- Closes the top of a chain-sheave yoke on a lift cylinder, and carries a hose pulley's plate out to the side.
- Datum: the cylinder's axis, at the top of the yoke.
- The yoke has two upright cheeks, each 19 mm thick. Their outer faces are 75.5 mm apart fore and aft, and their tops reach 32 mm to each side of the axis.
- The pulley's plate stands 157 to 176 mm outboard. Its foot is 67.5 mm long.
- Load: 0.6 kN down, from three lines of 100 N on each side of the pulley, 202 mm outboard and 37 mm behind the axis.
- A countersunk M10 screw, 22.4 mm across its head, goes in along the axis from above once the yoke is welded.
- Free room: 53 mm ahead of the axis, 72 mm behind.
- 60 a year.

One flat plate can be both the yoke's lid and the bracket, which saves a joint. I cut it from 12.7 mm S355, 75.5 mm wide to match the cheeks and 208 mm long. It covers the cheeks' tops and ends flush with the pulley plate's outer face.

The bending is greatest at the cheeks' outboard edge: 0.6 kN x 170 mm = 102 N m. With a section modulus of 75.5 x 12.7^2 / 6 = 2,030 mm3 that gives 50 MPa. The 37 mm offset adds about 6 MPa of shear, so the arm needs no rib. It dips about 0.4 mm there, which the hoses do not notice.

A 24 mm hole on the axis lets the screw's head and its key through after welding. The corners have a 3 mm radius. The plate is tumbled, welded to the cheeks and painted.

CAD program (FreeCAD, mm):

```python
"""Yoke pulley arm. The left yoke's cap, which reaches out to the hose pulley."""

import FreeCAD as App
import Part
from FreeCAD import Vector

T13 = 12.7
T19 = 19.05
FREE_AT = (548, 408)
SHEAVE_GAP = 37.4
PULLEY_Y = 584

YOKE_W = SHEAVE_GAP + 2 * T19

y0 = FREE_AT[1] - PULLEY_Y
cap = Part.makeBox(YOKE_W, 32 - y0, T13, Vector(-YOKE_W / 2, y0, 0))
corners = [e for e in cap.Edges if abs(e.CenterOfMass.z - T13 / 2) < 1e-6]
cap = cap.makeFillet(3, corners)
cap = cap.cut(Part.makeCylinder(24 / 2, T13))

result = cap
Part.show(result)
```
